Water enters and leaves an aluminium vacuum block through pairs of compression fittings, and a replaceable plate is wanted round each pair, so that a slipping spanner marks the plate and not the block. The block's end face is 31 x 99 mm; from the middle of its inner long edge, the fittings stand 16.5 mm up at 22 mm to either side, and two M4 threads 8.5 mm deep lie 23 mm up at 37.5 mm to either side. The plate goes on after the fittings, whose nuts measure 20.2 mm over corners and whose body hexagons, 2.5 to 8 mm above the face, must stay within reach of a thin spanner; it meets drips and 70 °C, must be earthed through the block, and is needed 1,600 times a year, at both ends of each block.

A flat plate does this job, so it is laser-cut from 5 mm 6061-T6, countersunk, tumbled and black anodised against drips. The coat is masked under the screws, which earth the plate to the block.

The two fitting holes are 20.5 mm across. They pass the 20.2 mm nut corners, so the plate can be fitted or replaced without breaking a sealed thread. At 5 mm thick it leaves the top 3 mm of each body hexagon free for a thin spanner. Raised screw heads would spoil this: in plain holes an M4 button head stands 2.2 mm above the plate and 13 mm from the fitting's axis, where the spanner's head reaches about 17 mm, so only 0.8 mm of hexagon could be gripped. The screw holes are therefore countersunk at 90° to 9 mm across on the outward face. M4 x 12 countersunk screws sit flush there and enter the block's threads by 7 mm.

The outline is 30 x 89 mm with R1 corners. It starts level with the block's inner edge and stops 1 mm short of the outer one, which leaves 3.25 mm of metal beside the large holes. The 4.5 mm screw holes sit 7 mm from both nearby edges, and their countersinks leave 2 mm of metal towards the large holes.

Everything is symmetrical about the short centre line, so one plate fits either end of a block, with the countersunk face outward.

The model, in CadQuery:

```python
"""Flank plate.

The middle of the block's inner long edge is at x = -96, y = 0, and up from it is -x.
The plate's thickness is centred on z = 0.
"""

import cadquery as cq

BOTH = (-1, 1)
CLEAR = {2: 2.4, 3: 3.4, 4: 4.5, 5: 5.5}
BLOCK_SEAT = 96
BLOCK_R = 1
TUBE_R = 22
WATER_Y = 112.5
FLANK_SIZE = (30, 89)
FLANK_T = 5
FLANK_AT = (-BLOCK_SEAT - FLANK_SIZE[0] / 2, 0)
FLANK_HOLES = [
    ([(-WATER_Y, t * TUBE_R) for t in BOTH], 20.5),
    ([(-119, t * 37.5) for t in BOTH], CLEAR[4]),
]
SINK_D = 9  # M4 countersunk heads sit flush in the outward face (+z), clear of the spanner

plate = (
    cq.Workplane("XY", origin=(*FLANK_AT, 0))
    .box(*FLANK_SIZE, FLANK_T)
    .edges("|Z")
    .fillet(BLOCK_R)
)
(fittings, fitting_d), (screws, screw_d) = FLANK_HOLES
plate = plate.faces(">Z").workplane(origin=(0, 0, 0)).pushPoints(fittings).hole(fitting_d)
plate = plate.faces(">Z").workplane(origin=(0, 0, 0)).pushPoints(screws).cskHole(screw_d, SINK_D, 90)

result = plate
```
